Needed: a holder that keeps a small motor and a rotor's two bearings in line, inside the plastic arm of a quadcopter. A pinion on the motor drives a fine crown gear on the rotor shaft, so their positions matter most.

Datum: rotor axis vertical, pod's underside z = 0; mm.

- Bearings: 5 outside diameter, 2.5 high, at z 7.8 to 10.3 and 15.6 to 18.1.
- Motor: 8.5 diameter, 20 long, horizontal at z 7.2, front face 10.4 from the rotor axis. It makes over 1 W of heat in hover, up to 4 W at its limit.
- The pod has a 7.4 bore from z 15.1 to 18.1.
- The arm is 10.19 wide inside at the motor's axis, with its roof at z 12.9. Under the motor's front end its cover rises to z 2.1, to keep the holder up.
- The gear turns below z 7.8.
- Rotor thrust is 1.2 N; motor torque is 2.3 mN m.
- Air at 0 to 40 °C; 400,000 a year.

If one moulding holds both bearings and the motor, one mould sets the gear mesh. The arm's own errors then don't count, as long as the arm doesn't press on the sleeve or the bridge. The heat and the need for stiffness point to nylon with 30 % glass.

A tower carries the bearings in 4.96 mm seats at its two ends, with a shoulder behind each. Its upper end is 7.48 mm across and presses into the pod's 7.4 mm bore.

The arm leaves little width, so the motor's sleeve has a 0.8 mm wall and is 10.16 mm outside. It grips only the first 6 mm of the can. Three ribs stand in to 8.42 mm, so the press is 0.08 mm, and the wall can flex between them. A full bore would press much harder for the same error. A shoulder sets the motor's depth.

A 2.4 mm wide bridge under the arm's roof joins sleeve and tower, and leaves the space below free for the pinion and gear.

A fully round sleeve would have only 0.015 mm of room on each side in the arm, and a bridge as high as z 12.9 would touch the roof. Moulding errors of 0.05 to 0.1 mm would then make the arm squeeze the sleeve or bend the bridge, and so disturb the mesh. So the sleeve has a flat on each side, 9.9 mm apart, which leaves 0.67 mm of wall and 0.14 mm of room there, and the bridge's top lies at z 12.7, 0.2 mm under the roof.

The arm's cover is still too close: at z 2.1 it leaves 0.02 mm under the sleeve, and the same errors would make it push the sleeve up. Its designer is asked to bring it down to z 1.9 along the sleeve's whole 6 mm, which leaves 0.22 mm of room and still catches the sleeve if it sinks; a flat there would thin the sleeve at its weld line.

The model, in CadQuery:

```python
"""Motor carrier. Holds both bearings and, in a closed sleeve, the motor, and so sets the mesh; it keeps the warm can off the arm."""

import cadquery as cq

WALL = 1.1
THIN = 1.0
PLAY = 0.2
ARM_H = 14
POD_TOP = 18.1
MOTOR_D = 8.5
MOTOR_Z = 7.2
MOTOR_FACE = 10.4
GEAR_HUB = (3, 7.8)
BEARING_D = 5
BEARING_W = 2.5
TOWER_D = 7.4
BEARING_Z = (GEAR_HUB[1], POD_TOP - BEARING_W)
SLEEVE_BORE, SLEEVE_WALL, SLEEVE_RIBS, SLEEVE_RIB_W = 8.56, 0.8, 3, 0.8  # the bore between the ribs that grip the motor
SLEEVE_D = SLEEVE_BORE + 2 * SLEEVE_WALL
SLEEVE_L = 6
SLEEVE_FLATS = 9.9  # across the flats that keep the sleeve clear of the arm's walls
BRIDGE_Z = 9.9
COLLAR = 3
PRESS = 0.04
PLASTIC_PRESS = 0.08
MOTOR_PLANE = cq.Plane(origin=(-MOTOR_FACE, 0, MOTOR_Z), xDir=(0, 0, 1), normal=(-1, 0, 0))


def block(x0, x1, y0, y1, z0, z1):
    """A rib or pocket with these sizes."""
    return cq.Workplane("XY").box(x1 - x0, y1 - y0, z1 - z0, centered=False).translate((x0, y0, z0))


def turned(points):
    """A profile of (radius, z), revolved."""
    return cq.Workplane("XZ").polyline(points).close().revolve(360, (0, 0), (0, 1))


def motor_socket():
    """The bore in which the motor is pressed between three ribs, against its shoulder.
    One rib lies under the bridge; the wall flexes between the other two, which spares the weld line at the bottom of the sleeve."""
    ribs = (
        cq.Workplane(MOTOR_PLANE)
        .polarArray(SLEEVE_BORE / 2, 0, 360, SLEEVE_RIBS)
        .rect(SLEEVE_WALL, SLEEVE_RIB_W)
        .extrude(SLEEVE_L)
    )
    mouth, lead = -MOTOR_FACE - SLEEVE_L, 0.25
    edge = MOTOR_Z + (MOTOR_D - PLASTIC_PRESS) / 2
    grip = (
        cq.Workplane("XZ")
        .polyline([(-MOTOR_FACE, MOTOR_Z), (-MOTOR_FACE, edge), (mouth + lead, edge), (mouth, edge + lead), (mouth, MOTOR_Z)])
        .close()
        .revolve(360, (mouth, MOTOR_Z), (-MOTOR_FACE, MOTOR_Z))
    )
    return cq.Workplane(MOTOR_PLANE).circle(SLEEVE_BORE / 2).extrude(SLEEVE_L).cut(ribs).union(grip)


# The bridge's top keeps clear of the arm's roof
low, shoulder, top, end = BEARING_Z[0], POD_TOP - COLLAR, ARM_H - WALL - PLAY, MOTOR_FACE + SLEEVE_L
seat = (BEARING_D - PRESS) / 2
r = (TOWER_D + PLASTIC_PRESS) / 2

tower = turned([(0, low), (r + 0.45, low), (r + 0.5, BRIDGE_Z + 0.5), (r + 0.45, shoulder), (r, shoulder),
                (r, POD_TOP - 0.3), (r - 0.3, POD_TOP), (0, POD_TOP)])
bearing_bore = turned([(0, low), (seat + 0.3, low), (seat, low + 0.3), (seat, low + BEARING_W), (2.05, low + BEARING_W),
                       (2.1, top), (2.13, BEARING_Z[1]), (seat, BEARING_Z[1]),
                       (seat, POD_TOP - 0.3), (seat + 0.3, POD_TOP), (0, POD_TOP)])

result = (
    cq.Workplane(MOTOR_PLANE)
    .circle(SLEEVE_D / 2)
    .extrude(SLEEVE_L)
    .intersect(block(-end - 1, 0, -SLEEVE_FLATS / 2, SLEEVE_FLATS / 2, 0, ARM_H))
    .union(block(-end + 0.4, -3, -1.2, 1.2, BRIDGE_Z, top))
    .union(block(-MOTOR_FACE - 0.5, -MOTOR_FACE + THIN, -3.4, 3.4, BRIDGE_Z, top - 0.3))
    .union(tower)
    .cut(bearing_bore)
    .cut(motor_socket())
)
```
